Floor for the electrical cabinet at the rear of an outdoor robot. Datum: middle of the cabinet's front face; distances run backward and sideways, in mm.

- It lies on the deck, which has an opening from 40 to 300 back and ±230 wide. Right under the deck a frame beam crosses this opening, from 145 to 245 back; cables, air and water must pass beside it.
- Below its rear edge hangs a 2 mm aluminium skirt, 660 wide outside, with corners of radius 40. It starts 87 back and ends 347 back.
- The cabinet is 604 wide; its door's foot is 330 back.
- Two ribs stand on the floor, held by M5 screws from below at 45 and 290 back, ±295.
- A rubber cable entry needs a 270 × 60 hole, long side across, corner radius 12, centred 105 back.
- An M5 earth screw to the deck sits 85 back, 260 to the right.

Two 120 mm fans blow in at the front; their air, and any water, must leave through this floor. Two a year.

One flat sheet can close the cabinet, cap the skirt and let air out, so this is a laser blank without bends. It is 3 mm 5052, which suits the cable entry and welds to the aluminium skirt. The plan steps from 604 mm wide at the front to 660 mm at the rear, where it follows the skirt's outline and rounded corners.

Air and water leave through 29 slots, 45 × 7 mm at 14 mm pitch. They lie 250 to 294 mm back: inside the door and over the deck's opening, out of the rain. Together they open about 88 cm².

Four 5.5 mm holes pass the rib screws. A fifth passes the earth screw, which needs bare metal under its head. The sheet is powder-coated together with the skirt.

CAD program (CadQuery, mm):

```python
"""Cabinet floor, drawn in the robot's frame: +x forward, +y left, z up from the ground.
The brief's datum, the middle of the cabinet's front face, is at x = -455, y = 0; the floor's underside is at z = 412."""

import cadquery as cq

CLEARANCE = {3: 3.4, 3.5: 3.9, 4: 4.5, 5: 5.5, 6: 6.6, 8: 9, 10: 11}
SKIN = 2  # covers of aluminium sheet

FRAME_Z = 344
FRAME_H = 60
DECK_Z, DECK_T = FRAME_Z + FRAME_H, 8
DECK_TOP = DECK_Z + DECK_T
LOOM_HOLE_X = -560
LOOM_HOLE_HALF = (30, 135)
CORNER_R = 40
RIM_T = 3
TAIL_X = -802
TAIL_HALF = 330
TAIL_FRONT = -542
CABINET_FRONT = -455
CABINET_HALF = 302
RIB_T = 10
RIB_Y = CABINET_HALF - SKIN - RIB_T / 2
RIB_SCREWS = [(x, y) for x in (-745, -500) for y in (-RIB_Y, RIB_Y)]
EARTH_SCREW = (-540, -260)  # bonds tail and deck, on bare metal

half = [(TAIL_X, TAIL_HALF), (TAIL_FRONT, TAIL_HALF), (TAIL_FRONT, CABINET_HALF), (CABINET_FRONT, CABINET_HALF)]
floor = (
    cq.Workplane("XY", origin=(0, 0, DECK_TOP))
    .polyline(half + [(x, -y) for x, y in half[::-1]])
    .close()
    .extrude(RIM_T)
    .edges("|Z and <X")
    .fillet(CORNER_R)
)

loom_hole = (
    cq.Workplane("XY", origin=(LOOM_HOLE_X, 0, DECK_TOP))
    .rect(2 * LOOM_HOLE_HALF[0], 2 * LOOM_HOLE_HALF[1])
    .extrude(RIM_T)
    .edges("|Z")
    .fillet(12)
)

result = (
    floor.cut(loom_hole)
    .faces(">Z")
    .workplane(origin=(0, 0, 0))
    .pushPoints([((-746 - 708) / 2, y) for y in range(-196, 197, 14)])
    .slot2D(746 - 708 + 7, 7)
    .cutThruAll()  # air outlet and drain, out of the rain
    .faces(">Z")
    .workplane(origin=(0, 0, 0))
    .pushPoints(RIB_SCREWS + [EARTH_SCREW])
    .hole(CLEARANCE[5])
)
```
